A drone's hose and converters hang on a welded frame, and this is its front cross-member. Sizes are from its middle.
- Four 25 mm square rails butt on its rear face at ±342.5 and ±462.5, and a 6 mm keel plate, 21 mm high, in the middle. All are aluminium.
- Brackets to the legs lie on its front face, with M5 bolts through from front to back at ±174 and ±246.
- A camera mount on the same face has M5 bolts at ±30.
- Under it hang two pipe holders, with M5 screws from above at ±297 and ±333, and a radio at −234 and −257.
- Load: half the hose's weight, 400 N, down at the keel.
- Room: 1,100 mm wide.
- Outdoors, wet; 50 a year.

Rails and keel are welded on, and bolts cross in two directions, so a square tube with flat faces suits better than a round one. I take 6061-T6, which welds well, 25 × 25 × 1.5 mm to match the rails, sawn to 1,000 mm and drilled.

The hose bends the beam between its inner leg bolts: 400 N × 348 mm / 4 = 35 N m. The section modulus is 1,042 mm³, so the stress is 33 MPa, well under the roughly 110 MPa that 6061 keeps beside a weld.

Tightened bolts would crush walls of 1.5 mm. So the front wall, or the lower one for the upright screws, has 8.2 mm holes that let in a sleeve round each bolt, and the far wall has 5.5 mm holes on which the sleeve rests. The front-to-back holes lie at mid-height, where bending hardly stresses them.

CAD program (CadQuery, mm):

```python
"""Front beam."""

import cadquery as cq

SIDES = (-1, 1)
CLEAR = {3: 3.4, 4: 4.5, 5: 5.5, 6: 6.6, 8: 8.2, 10: 10.5}
BAR = 25
BAR_WALL = 1.5
SLEEVE_HOLE = 8.2
BEAM_L = 1000
GUSSET_BOLTS = (174, 246)
RADIO_BOLTS = (-257, -234)
MOUNT_BOLTS = (-30, 30)
NOZZLE_X = 315
CLAMP_BOLTS = (-18, 18)


def sleeved(body, places, plane):
    """Bolt holes whose first wall lets a crush sleeve in."""
    return (
        body.copyWorkplane(cq.Workplane(plane))
        .pushPoints([(x, 0) for x in places])
        .cboreHole(CLEAR[5], SLEEVE_HOLE, BAR_WALL)
    )


size = BAR
length = BEAM_L
front = cq.Plane(origin=(0, -size / 2, 0), xDir=(1, 0, 0), normal=(0, -1, 0))
bottom = cq.Plane(origin=(0, 0, -size / 2), xDir=(1, 0, 0), normal=(0, 0, -1))

part = (
    cq.Workplane("YZ")
    .rect(size, size)
    .rect(size - 2 * BAR_WALL, size - 2 * BAR_WALL)
    .extrude(length / 2, both=True)
)
part = sleeved(part, [side * x for side in SIDES for x in GUSSET_BOLTS], front)
part = sleeved(part, RADIO_BOLTS, bottom)
part = sleeved(part, MOUNT_BOLTS, front)
part = sleeved(part, [side * NOZZLE_X + x for side in SIDES for x in CLAMP_BOLTS], bottom)

result = part
```
